This cap closes the front of a bench heater and holds its controls.

- Body behind it: 151 mm wide, top at 73 mm above the bench, 15° shoulders, 1.8 mm wall. Two M4 rods at ±68.5, height 57, pull the cap on.
- The well's seal presses up at height 69.3, as far as 7 mm ahead of the joint. The well's opening, 102 mm wide, runs 2 mm ahead of the joint; from height 69.8 a chamfer widens it to 111 mm, and to 6.5 mm ahead of the joint, at the top.
- Panel, measured to the user's right from its centre and down from its top bend: film 116 x 66.5 x 0.25, from 8 down; pane 106 x 24 x 0.5 at 23.5; display window 102 x 15.5 at 21.5. A board hangs 9 mm below the surface on M2.5 screws at (±53, 39) and (±18, 55.5). Its 3.5 mm key stems end level with the surface at -44, -29, -7.5, 7.5 and 22.5, all 43.3 down, and at (42.5, 44.5). Two lamps shine through at (-10.5, 32.3) and (7, 32.3).
- Rocker switch: cut-out 19.2 x 12.9, wall 0.75 to 1.25, sheltered from drips.
- Two 12 mm feet.

One slide at most; 3,000 a year.

Mains parts lie behind this cap, so I mould it in flame-retardant PC-ABS with 3 mm walls. It is drawn lengthwise, and the one slide forms the panel, whose holes all run straight up.

The roof falls at 17° to a nose that overhangs the front wall by 20 to 30 mm. The switch sits under it, out of the drips, with a relief for the finger. The wall there is thinned to 1.2 mm under the switch's catches.

The film lies in a 0.3 mm recess that protects its edge, and the pane in a rebate below it. A dish 0.5 mm deep under the row of keys lets the film flex.

The rods screw into brass inserts in 9 mm bosses, cored behind so that they aren't solid. Where the bosses meet the roof the plastic is still thick and may sink. A tapered lip, 3 mm long with 0.3 mm of play, centres the cap in the body.

CAD program (build123d, mm):

```python
"""Front cap. The nose points to -x, the user's right is -y, and z is the height above the bench.

x = 0 is the middle of the body, so the joint lies at x = -77. On the panel, u runs to the user's right and v up the slope
from the top bend, so that places below the bend have a negative v.
"""

import functools
import math
from build123d import *

HEIGHT, SIDE, CROWN, WAIST, STEP_Z = 73, 75.5, 60.5, 70, 23
SHOULDER_ANGLE, STEP_ANGLE, EDGE_R = 15, 57, 3
FLOOR, BELLY, BEVEL_ANGLE = 2, 62, 32  # underside
END, LIP_Y, LIP_Z, RIDGE_Y = 77, 51, 69.8, 55.5
BODY_WALL = 1.8
LIP_UNDER = 69.3
PORT_Y = 68.5
PORT_Z = 38
TIE_Z = 57
PORTS, TIES = ([(s * PORT_Y, z) for s in (1, -1)] for z in (PORT_Z, TIE_Z))
WIRE_Z = 47
WALL, DRAFT, INSIDE_R, SPIGOT, SPIGOT_LEAD, PLAY = 3, 0.7, 1.2, 3, 7, 0.3
OPENING_X, SCOOP_X = 79, 83.5
KNEE_X, KNEE_R, SLOPE, SIDE_TAPER, STEP_TAPER = -89, 35, 17, 2.2, 2
NOSE_X, NOSE_R, NOSE_LEAN, NOSE_EDGE, CHIN_Z = -168.3, 800, 25, 1, 27
RELIEF_Y, RELIEF_Z, RELIEF_TAPER = -11, 31, 5
BASE_X, BASE_Z = -138, 7
ROCKER_AT = (-43.5, 18)
ROCKER_HOLE = (19.2, 12.9)
ROCKER_WALL = 1.2
BOSS_D, BOSS_CORE, BOSS_DEPTH, INSERT_D, INSERT_L = 9, 4.8, 56, 5, 8
REAR_X, BAY_X, BAY_Y, BAY_TOP, BAY_FOOT, BAY_RISE, BAY_R = 112, 135, 63.5, 48.5, 5, 12, 2
FOOT_D = 12
FOOT_H = 3
FOOT_SEAT = 12.6
FOOT_Y = 52
FRONT_FOOT_X = -116
OVERLAY, OVERLAY_V, OVERLAY_R, OVERLAY_BOW, OVERLAY_GAP = (116, 66.5), -41.25, 4, 1200, 0.4
RECESS = 0.3
KEY_DISH, KEY_DISH_AT, KEY_DISH_DEPTH = (102, 16), (-0.5, -44.5), 0.5
KEY_HOLE = 5.2
WINDOW, WINDOW_V, LAMP_D = (102, 15.5), -21.5, 2.5  # cut through the film and backed by a filter
MODE_LAMPS = [(-10.5, -32.3), (7, -32.3)]
KEY_V, KEY_D = -43.3, 11
KEYS = {"cooler": (-44, KEY_V, KEY_D), "warmer": (-29, KEY_V, KEY_D), "mode": (-7.5, KEY_V, KEY_D),
        "shorter": (7.5, KEY_V, KEY_D), "longer": (22.5, KEY_V, KEY_D), "start": (42.5, -44.5, 16)}
FILTER, FILTER_V, FILTER_T, FILTER_GAP, WINDOW_DEPTH = (106, 24), -23.5, 0.5, 0.3, 2.6
PANEL_SCREWS = [(s * u, v) for s in (-1, 1) for u, v in ((53, -39), (18, -55.5))]
UP = (Align.CENTER, Align.CENTER, Align.MIN)
DOWN = (Align.CENTER, Align.CENTER, Align.MAX)


def tan(degrees):
    return math.tan(math.radians(degrees))


KNEE_Z = HEIGHT + (KNEE_X + END) * tan(DRAFT)
PANEL = Plane((KNEE_X, 0, KNEE_Z), x_dir=(0, -1, 0), z_dir=(-tan(SLOPE), 0, 1))


def outline(wall=0, top=HEIGHT):
    """The section that body and caps share, set in by wall."""
    half = [(BELLY, FLOOR), (WAIST, FLOOR + (WAIST - BELLY) * tan(BEVEL_ANGLE)), (WAIST, STEP_Z),
            (SIDE, STEP_Z + (SIDE - WAIST) * tan(STEP_ANGLE)), (SIDE, top - (SIDE - CROWN) * tan(SHOULDER_ANGLE)), (CROWN, top)]
    with BuildSketch() as section:
        Polygon(*half, *[(-y, z) for y, z in reversed(half)], align=None)
        if wall:
            offset(amount=-wall, kind=Kind.INTERSECTION)
    return section.sketch


def tapered(section, plane, length, angle):
    """A section on plane, drawn out by length; it narrows on its way by angle, or widens if that is negative."""
    with BuildPart() as bar:
        with BuildSketch(plane):
            add(section)
        extrude(amount=length)
    sides = lambda solid: [f for f in solid.faces() if abs(f.normal_at().dot(plane.z_dir)) < 0.5]
    return Part([solid.draft(sides(solid), plane, math.copysign(1, length) * angle) for solid in bar.solids()])


@functools.cache
def front_shape(wall=0):
    """The front cap's outside, or with wall the room in it."""
    with BuildPart() as shape:
        joint = Plane.YZ.offset(-END)
        with BuildSketch(joint):
            add(outline(wall, HEIGHT + 5))
        extrude(amount=NOSE_X + END - 2)
        for low, high, angle in ((0, STEP_Z, DRAFT), (STEP_Z, STEP_Z + 10, STEP_TAPER), (STEP_Z + 10, HEIGHT - 5, SIDE_TAPER)):
            draft([f for f in shape.faces() if abs(f.normal_at().X) < 0.5 and low < f.center().Z < high], joint, -angle)
        # The roof falls from the knee to the nose
        with BuildLine(Plane.XZ) as ridge:
            FilletPolyline((1 - END, HEIGHT + tan(DRAFT)), (KNEE_X, KNEE_Z), (KNEE_X - 100, KNEE_Z - 100 * tan(SLOPE)), radius=KNEE_R)
        with BuildSketch(Plane((1 - END, 0, HEIGHT + tan(DRAFT)), x_dir=(0, 1, 0), z_dir=(1, 0, tan(DRAFT)))):
            eaves = -20 * tan(SHOULDER_ANGLE)
            Polygon((-CROWN - 20, eaves), (-CROWN, 0), (CROWN, 0), (CROWN + 20, eaves), (CROWN + 20, 40), (-CROWN - 20, 40), align=None)
            if wall:
                offset(amount=wall, kind=Kind.INTERSECTION)
        sweep(path=ridge.line, mode=Mode.SUBTRACT)
        fillet([e for e in shape.edges() if e.bounding_box().size.X > 5 and abs(e.center().Y) > SIDE - wall - 3], INSIDE_R if wall else EDGE_R)
        # Bowed nose, leaning back below
        nose = Plane((NOSE_X, 0, KNEE_Z + (NOSE_X - KNEE_X) * tan(SLOPE)), x_dir=(1, 0, tan(NOSE_LEAN)), z_dir=(-tan(NOSE_LEAN), 0, 1))
        with Locations(nose * Pos(NOSE_R, 0) * Rot(Z=90)):
            Cylinder(NOSE_R - wall, 200, mode=Mode.INTERSECT)
        fillet([e for e in shape.faces().sort_by(Axis.X)[0].edges() if e.center().Z > BASE_Z + 3], NOSE_EDGE)
        # Overhang, and the relief for a finger at the rocker
        with BuildSketch(Plane.XZ):
            Polygon((BASE_X, CHIN_Z), (BASE_X - 40, CHIN_Z + 40 * tan(DRAFT)), (BASE_X - 40, 0),
                    (BASE_X + BASE_Z / tan(BEVEL_ANGLE), 0), (BASE_X, BASE_Z), align=None)
            if wall:
                offset(amount=wall, kind=Kind.INTERSECTION)
        extrude(amount=SIDE, both=True, mode=Mode.SUBTRACT)
        with BuildSketch(mode=Mode.PRIVATE) as relief:
            with Locations((RELIEF_Y + wall, RELIEF_Z + wall)):
                Rectangle(SIDE, 15, align=Align.MAX)
        add(tapered(relief.sketch, Plane.YZ.offset(BASE_X + wall), -40, -RELIEF_TAPER), mode=Mode.SUBTRACT)
        if not wall:
            fillet([e for e in shape.edges() if abs(e.center().X - BASE_X) < 0.01 and abs(e.center().Y) > BELLY and e.length > 12], EDGE_R)
    return shape.part


@functools.cache
def rear_shape(wall=0):
    """The rear cap's outside, or with wall the room in it."""
    with BuildPart() as shape:
        add(tapered(outline(wall), Plane.YZ.offset(END), REAR_X - wall - END, DRAFT))
        fillet([e for e in shape.edges() if e.center().X > REAR_X - wall - 1 or e.center().X > END + 1 and abs(e.center().Y) > SIDE - wall - 1], INSIDE_R if wall else EDGE_R)
        # Socket bay; its underside rises toward the back
        with BuildPart(mode=Mode.PRIVATE) as bay:
            with BuildSketch(mode=Mode.PRIVATE) as root:
                Rectangle(2 * (BAY_Y - wall), BAY_TOP - wall, align=(Align.CENTER, Align.MIN))
            add(tapered(root.sketch, Plane.YZ.offset(REAR_X - 5), BAY_X - wall - REAR_X + 5, DRAFT))
            split(bisect_by=Plane((REAR_X, 0, BAY_FOOT), z_dir=(-tan(BAY_RISE), 0, 1)).offset(wall))
            fillet([e for e in bay.edges() if e.center().X > REAR_X], INSIDE_R if wall else BAY_R)
        add(bay.part)
    return shape.part


def scoop():
    """The well's opening and its chamfer, as they run into both caps."""
    with BuildPart() as cut:
        for z, x, y in ((LIP_UNDER - 1, OPENING_X, LIP_Y), (LIP_Z, OPENING_X, LIP_Y), (HEIGHT, SCOOP_X, RIDGE_Y)):
            with BuildSketch(Plane.XY.offset(z)):
                RectangleRounded(2 * x, 2 * y, x - END + 0.5)
        loft(ruled=True)
    return cut.part


def spigot(side):
    """Tapered lips that enter the body's end along its floor, between its ports and under its shoulders."""
    joint = Plane.YZ.offset(side * END)
    with BuildPart() as lips:
        with BuildSketch(joint):
            Rectangle(2 * SIDE, 2 * (STEP_Z - 3))
            with Locations((0, WIRE_Z)):
                Rectangle(2 * SIDE, 12)
            with Locations((CROWN + 2, HEIGHT), (-CROWN - 2, HEIGHT)):
                Rectangle(5, 12)
            add(outline(WALL), mode=Mode.SUBTRACT)
        extrude(amount=-side * SPIGOT)
        add(tapered(outline(BODY_WALL + PLAY), joint, -side * SPIGOT, SPIGOT_LEAD), mode=Mode.INTERSECT)
    return lips.part


def lining(side, places, d):
    """What stands inside a cap's walls: screw bosses, and the land for the rim seal, level with the body's lips."""
    with BuildSketch() as roots:
        with Locations(places):
            Circle(d / 2)
        with Locations((0, HEIGHT)):
            Rectangle(2 * RIDGE_Y, 2 * (HEIGHT - LIP_UNDER))
    return tapered(roots.sketch, Plane.YZ.offset(side * END), side * 80, -DRAFT) & (front_shape if side < 0 else rear_shape)(WALL / 2)


def foot_seats(x):
    """Shallow seats that run out toward the cap's closed end, the way it is drawn."""
    with BuildPart() as seats:
        with BuildSketch([foot_place(x, y) for y in (FOOT_Y, -FOOT_Y)]):
            SlotCenterPoint((math.copysign(20, x), 0), (0, 0), FOOT_SEAT)
        extrude(amount=-FOOT_H)
    return seats.part


def foot_place(x, y):
    return Pos(x, y, FOOT_H + FOOT_D / 2 * tan(DRAFT)) * Rot(Y=-math.copysign(DRAFT, x))


def overlay_outline(gap=0):
    with BuildSketch() as film:
        with Locations((0, OVERLAY_V + OVERLAY[1] / 2 + gap)):
            Rectangle(OVERLAY[0] + 2 * gap, 2 * OVERLAY[1], align=(Align.CENTER, Align.MAX))
        with Locations((0, OVERLAY_V - OVERLAY[1] / 2 + OVERLAY_BOW)):
            Circle(OVERLAY_BOW + gap, mode=Mode.INTERSECT)
        fillet(film.vertices(), OVERLAY_R + gap)
    return film.sketch


with BuildPart() as cap:
    add(front_shape())
    add(front_shape(WALL), mode=Mode.SUBTRACT)
    add(lining(-1, TIES, BOSS_D))
    add(scoop(), mode=Mode.SUBTRACT)
    add(spigot(-1))
    # Seats for the inserts; behind them the bosses are cored until they meet the roof
    with BuildPart(mode=Mode.PRIVATE) as cores:
        with Locations([Plane.YZ.offset(-END) * Pos(*p) for p in TIES]):
            Cylinder(INSERT_D / 2, INSERT_L, align=DOWN)
            Cone(BOSS_CORE / 2 - BOSS_DEPTH * tan(0.5), BOSS_CORE / 2, BOSS_DEPTH, align=DOWN)
        add(front_shape(WALL), mode=Mode.INTERSECT)
    add(cores.part, mode=Mode.SUBTRACT)
    add(foot_seats(FRONT_FOOT_X), mode=Mode.SUBTRACT)
    with Locations(Plane.YZ.offset(BASE_X) * Pos(*ROCKER_AT)):
        Box(*ROCKER_HOLE, WALL, align=UP, mode=Mode.SUBTRACT)
        with Locations((0, 0, ROCKER_WALL)):  # thinned under the switch's catches
            Box(ROCKER_HOLE[0] + 2, 8, WALL - ROCKER_WALL, align=UP, mode=Mode.SUBTRACT)
    # Panel: recess, rebate, window and holes are drawn straight up; rebate and window are eased to square edges
    with BuildSketch(PANEL.offset(-RECESS)):
        add(overlay_outline(OVERLAY_GAP))
    extrude(amount=5, dir=(0, 0, 1), mode=Mode.SUBTRACT)
    for way in ((0, 0, 1), PANEL.z_dir):
        with BuildSketch(PANEL * Pos(0, FILTER_V, -RECESS - FILTER_T)):
            Rectangle(*(v + 2 * FILTER_GAP for v in FILTER))
        extrude(amount=WALL, dir=way, mode=Mode.SUBTRACT)
    for way in ((0, 0, 1), PANEL.z_dir, (0, 0, -1), (1, 0, tan(DRAFT))):
        with BuildSketch(PANEL * Pos(0, WINDOW_V, -WINDOW_DEPTH)):
            Rectangle(*WINDOW)
        extrude(amount=WALL, dir=way, mode=Mode.SUBTRACT)
    with BuildSketch(PANEL.offset(-2)):
        with Locations(MODE_LAMPS):
            Circle(LAMP_D / 2 + 0.3)
        with Locations([key[:2] for key in KEYS.values()]):
            Circle(KEY_HOLE / 2)
        with Locations(PANEL_SCREWS):
            Circle(1.65)
    extrude(amount=WALL, dir=(0, 0, 1), both=True, mode=Mode.SUBTRACT)
    with Locations([PANEL * Pos(u, v, -RECESS) for u, v in PANEL_SCREWS]):
        Cone(1.25, 2.84, 1.59, align=DOWN, mode=Mode.SUBTRACT)
    # One long dish under the row of keys, over which the film is free to flex
    with BuildSketch(PANEL * Pos(*KEY_DISH_AT, -RECESS)):
        SlotOverall(*KEY_DISH)
    extrude(amount=-KEY_DISH_DEPTH, taper=45, mode=Mode.SUBTRACT)

result = cap.part
```
